Five live pins pass through the aluminium floor of an actuator's electronics room, on their way to a circuit board. Nothing may let them touch the metal, even if they stand a little off centre. The bus runs at up to 54 V.

From the room's axis, in mm, with angles clockwise as one looks down on the floor: the pins are 1.0 thick, at radius 16.6 and at -15, 30, 75, 105 and 120 degrees. The floor's holes for them are 2.5. The floor is a circle of 47 less three lugs. The lugs reach in to a diameter of 37.2, the first from 61 to 119 degrees and the others 120 degrees on. Their roots have 2.5 radii and their noses 1.2.

In the middle an encoder wheel of 27 diameter turns, 0.7 above the floor. The room is dry and may get as hot as 100 °C. 1,000 a year.

A thin film stuck on the floor does the job without taking up height. It is PET, 0.25 mm thick and self-adhesive.

The holes matter most. At 1.8 mm they are narrower than the floor's 2.5 mm, so the film overhangs the metal by 0.35 mm all round. A pin that leans meets plastic first. Centred, it has 0.4 mm of play, so it still finds its way through. The film is laser-cut, so holes this small need no punches.

The outline follows the room 0.3 mm inside its wall, which lets the film drop in flat. Pushed against the wall, it would keep only 0.05 mm of overhang on one side of the holes, so it must be stuck down with an even gap all round. The lugs allow three angles, and the holes show the right one. The middle is open to 28 mm, half a millimetre outside the turning wheel, so a lifted edge has less chance of catching it.

CAD program (CadQuery, mm):

```python
"""Insulating sheet, drawn with its adhesive side up: the face at z = FILM_T sticks to the floor, and z = 0 faces the room."""

import math
import cadquery as cq

ROOM_D = 47  # the board's room in cover and base
LUG_D = 37.2  # inside the three lugs that hold the screws
LUG_ROOT, LUG_NOSE = 2.5, 1.2  # radii at a lug's ends
BASE_LUG = (61, 119)  # angles at which the first lug begins and ends
THIRDS = (0, 120, 240)
PIN_OUT, NTC_PINS = 16.6, (105, 120)  # one pin at each bridge and these two: they mate one way only
BOARD_PLAY = 0.3
BRIDGES = (-15, 30, 75)  # angles of the three half bridges
FILM_T, FILM_BORE, FILM_HOLE = 0.25, 28, 1.8  # insulating sheet


def polar(radius, angle, side=0):
    """The point at that radius and angle, moved by side square to the radius."""
    c, s = math.cos(math.radians(angle)), math.sin(math.radians(angle))
    return radius * c - side * s, radius * s + side * c


PIN_SPOTS = [polar(PIN_OUT, a) for a in (*BRIDGES, *NTC_PINS)]


def room(lug, height, play=0):
    """The board's room, smaller by play all round: a disc less three lugs."""
    outer, inner = ROOM_D / 2 - play, LUG_D / 2 - play
    begin, end = lug
    middle = (begin + end) / 2

    def corner(radius, angle, side):
        return polar(math.sqrt(radius**2 - side**2), angle, side)

    def corners(radius):
        return lambda e: abs(math.hypot(e.Center().x, e.Center().y) - radius) < 0.01

    outline = cq.Workplane("XY").moveTo(*corner(outer, begin, -play))
    for a in THIRDS:
        outline = (
            outline.lineTo(*corner(inner, begin + a, -play))
            .threePointArc(polar(inner, middle + a), corner(inner, end + a, play))
            .lineTo(*corner(outer, end + a, play))
            .threePointArc(polar(outer, middle + a + 60), corner(outer, begin + a + 120, -play))
        )
    return (
        outline.close()
        .extrude(height)
        .edges("|Z").filter(corners(outer)).fillet(LUG_ROOT - play)
        .edges("|Z").filter(corners(inner)).fillet(LUG_NOSE + play)
    )


film = (
    room(BASE_LUG, FILM_T, BOARD_PLAY)
    .faces(">Z").workplane(origin=(0, 0, 0))
    .hole(FILM_BORE)
    .pushPoints(PIN_SPOTS)  # narrower than the floor's holes, so that no pin can touch the metal
    .hole(FILM_HOLE)
)

result = film
```
